- This top plate clamps four quadcopter arms and is the seat of a 250 g battery, which presses with 22 N.
- Datum: centre screw, x right, y to the tail.
- Countersunk M3 screws (90° heads, 6 mm wide, 1.7 mm high) at (0, 0), (±13.3, ±11), (±22.4, ±18.3), (±5, 69) and (±4, −46.2). No head may touch the battery.
- The arms support it to about y = 24 (at x = ±12), and a cross block at y = 69.
- The front pair of screws enters a nose block with a seat 16.9 mm wide.
- Side plates 25 mm apart pass it ahead of y = −40 and behind y = 64. A tilting camera seat dips close to the top face ahead of y = −52.
- Straps: 15 mm wide near y = 0, 20 mm wide near y = 41.
- Screwdriver access to board screws below at x = ±10: M3 at y = 36 and 56, M2 at y = 28.5 and 48.5.
- Battery leads pass near (0, −23).
- Outdoor use, 1,000 a year.

A flat seat sets the thickness. A flush M3 head needs a countersink 6.4 mm wide and 1.6 mm deep. In 2.5 mm sheet that leaves 0.9 mm of straight hole; 2 mm sheet would leave 0.4 mm. Phenolic laminate is cheap and routs cleanly, and the thirteen countersinks are cut from the same side.

The plate is 59 mm wide over the arm roots and 41 mm at the waist. A 16.4 mm tongue runs forward to y = −50, onto the nose block's seat and short of the camera seat's swing. The tail is 24.5 mm wide, to pass between the side plates.

The strap slots are 22.6 × 4.2 mm. Only 1.6 to 1.7 mm of plate is left outside them, which is the weak spot in a crash. Each of the four rear openings uncovers one M3 and one M2 screw.

With 22 N in the middle of a 45 mm span, the 20 mm left between the openings sees about 12 MPa.

The part in CadQuery (millimetres):

```python
"""Battery plate."""

import math
import cadquery as cq

deck_t = 2.5
m3_clear = 3.2
sink_d = 6.4  # 90 degree seat of a flush DIN 7991 M3 head
outer_screw, inner_screw, tail_screw, nose_screw = (22.4, 18.3), (13.3, 11), (5, 69), (4, -46.2)
stack_small = 20
rear_bay_y, rear_bay_shift = 46, 7.5  # 20 x 20 video board pattern for M3, and again further forward for M2
bay = 25  # between the side plates
side_t = 3
sheet_play = 0.25  # between routed edges
tail_y, shoulder_y = 73, -39.5
deck_w, waist_w, tongue_w, tongue_y = 59, 41, 16.4, -50  # the tongue ends under the camera mount
deck_corners = [(tongue_w / 2, tongue_y, 1), (tongue_w / 2, shoulder_y, 1.5), (bay / 2 + side_t, shoulder_y, 0.5), (deck_w / 2, -20.5, 6),
                (deck_w / 2, 21, 7), (waist_w / 2, 28.5, 7), (waist_w / 2, 54, 3), (bay / 2 - sheet_play, 63, 2), (bay / 2 - sheet_play, tail_y, 0.5)]
strap_slot = (22.6, 4.2)
strap_places = [(25.7, 0), (16.8, 41.5)]
side_window = [(16.4, -3.2, 1.2), (20.8, -5.6, 1.2), (20.8, 5.6, 1.2), (16.4, 3.2, 1.2)]
lead_window = [(6, -26.4, 1.2), (4, -15.7, 1.2)]
access_d = (6.2, 5.2)
sandwich_screws = [(0, 0), *[(sx * x, sy * y) for x, y in (inner_screw, outer_screw) for sx in (-1, 1) for sy in (-1, 1)],
                   *[(sx * tail_screw[0], tail_screw[1]) for sx in (-1, 1)]]
nose_screws = [(sx * nose_screw[0], nose_screw[1]) for sx in (-1, 1)]


def square(pitch, y):
    """The four holes of a board pattern about (0, y)."""
    return [(sx * pitch / 2, y + sy * pitch / 2) for sx, sy in ((-1, -1), (1, -1), (1, 1), (-1, 1))]


def both_sides(corners):
    """The right half of an outline, completed by its mirror image."""
    return [*corners, *[(-x, y, r) for x, y, r in reversed(corners)]]


def rounded(corners):
    """A plate through corners (x, y, radius)."""
    plate = cq.Workplane("XY").polyline([c[:2] for c in corners]).close().extrude(deck_t)
    for x, y, r in corners:
        plate = plate.edges("|Z").edges(cq.selectors.NearestToPointSelector((x, y, deck_t / 2))).fillet(r)
    return plate


def access_opening():
    """Over one M3 and one M2 hole of the rear bay."""
    big, small = access_d[0] / 2, access_d[1] / 2
    s = (big - small) / rear_bay_shift
    c = math.sqrt(1 - s * s)
    return (
        cq.Workplane("XY")
        .moveTo(big * c, -big * s)
        .threePointArc((0, big), (-big * c, -big * s))
        .lineTo(-small * c, -rear_bay_shift - small * s)
        .threePointArc((0, -rear_bay_shift - small), (small * c, -rear_bay_shift - small * s))
        .close()
        .extrude(deck_t)
    )


access, window = access_opening(), rounded(side_window)
strap_slots = (
    cq.Workplane("XY")
    .pushPoints([(sx * x, y) for x, y in strap_places for sx in (-1, 1)])
    .slot2D(*strap_slot, angle=90)
    .extrude(deck_t)
)

part = (
    rounded(both_sides(deck_corners))
    .cut(strap_slots)
    .cut(window)
    .cut(window.rotate((0, 0, 0), (0, 0, 1), 180))
    .cut(rounded(both_sides(lead_window)))
)
for x, y in square(stack_small, rear_bay_y):
    part = part.cut(access.translate((x, y, 0)))

result = (
    part.faces(">Z")
    .workplane(origin=(0, 0, deck_t))
    .pushPoints(sandwich_screws + nose_screws)
    .cskHole(m3_clear, sink_d, 90)
)
```
